In a fog nozzle, water leaves through a ring gap round a central baffle. The stem holds the baffle from behind, in the middle of the stream. Datum: the front face of the spider that carries the stem.

- The spider is 19.05 mm thick, with a 12.5 mm hole. An M12 nut, 10.8 mm high, sits behind it.
- The baffle is of stainless steel 304 and has an M12 thread 20 mm deep. Its back face must stand 149 mm ahead of the datum.
- The nozzle's throat round the stem is 70 mm wide, and the stem should take little of it.
- Water pulls the baffle forward with up to 3.1 kN.
- The baffle is screwed on tight before the stem goes into the nozzle, and must come off again.
- Always wet, sometimes with foam agent. 40 a year.

The gap depends on where the baffle stands, so two shoulders set the length: one on the spider, one under the baffle, 149 mm apart. Nothing needs adjusting.

Between them the stem is 20 mm bright bar, left at its bought diameter. It takes 314 of the throat's 3,848 mm², about 8 %. Each end is turned down to an M12 stud. The thread carries 3,100 N / 84 mm² = 37 MPa, far below what 304 bears, and 304 also stands the constant wet.

The front stud is 16 mm long and so never touches the bottom of the baffle's 20 mm thread. The rear one is 35 mm, enough for the spider, the nut and a few turns more.

The front stud has a groove at its shoulder, 4 mm wide and 9.4 mm in diameter. A thread can't be cut to full depth right up to a shoulder, so without the groove the baffle jams a turn or so early, about 2 mm too far forward, and the gap is too wide. That leaves 12 mm of thread for the baffle, and the groove is the weakest section, with 3,100 N / 69 mm² = 45 MPa, which 304 still bears easily.

A round bar can't be held while the baffle is tightened. Two flats, 17 mm across and 20 mm long, take a spanner. Dry 304 threads can gall and seize on each other, so both studs get medium threadlocker: it lubricates them going in, keeps them from shaking loose, and still gives way to a spanner.

The part in FreeCAD (millimetres):

```python
"""Baffle stem. A spanner on its flats holds it while the baffle is tightened; a nut draws it into the spider.
z runs forward along the jet; the datum, the spider's front face, lies at z = 39.05"""

import FreeCAD as App
import Part
from FreeCAD import Vector

T19 = 19.05
NOZZLE_L = 200
SPIDER_Z = 20
SPIDER_T = T19


def turned(*profile):
    """Revolves a profile of (radius, height) about z."""
    points = [Vector(r, 0, h) for r, h in profile]
    section = Part.Face(Part.makePolygon(points + points[:1]))
    return section.revolve(Vector(0, 0, 0), Vector(0, 0, 1), 360)


def both(v):
    return -v, v


SPIDER_TOP = SPIDER_Z + SPIDER_T
BAFFLE_FROM = NOZZLE_L - 12
STUD_L = 16
STUD_GROOVE = (9.4, 4)  # diameter, width: the front thread runs out here, so that the baffle seats on its shoulder
STEM_FLATS = (17, 20, 80)
STEM_PROFILE = [(0, SPIDER_Z - STUD_L), (5, SPIDER_Z - STUD_L), (6, SPIDER_Z - STUD_L + 1), (6, SPIDER_TOP), (10, SPIDER_TOP), (10, BAFFLE_FROM),
                (STUD_GROOVE[0] / 2, BAFFLE_FROM), (STUD_GROOVE[0] / 2, BAFFLE_FROM + STUD_GROOVE[1]), (6, BAFFLE_FROM + STUD_GROOVE[1]),
                (6, BAFFLE_FROM + STUD_L - 1), (5, BAFFLE_FROM + STUD_L), (0, BAFFLE_FROM + STUD_L)]

across, length, z = STEM_FLATS
stem = turned(*STEM_PROFILE)
for y in both(across):
    stem = stem.cut(Part.makeBox(2 * across, across, length, Vector(-across, y - across / 2, z - length / 2)))

result = stem
Part.show(result)
```
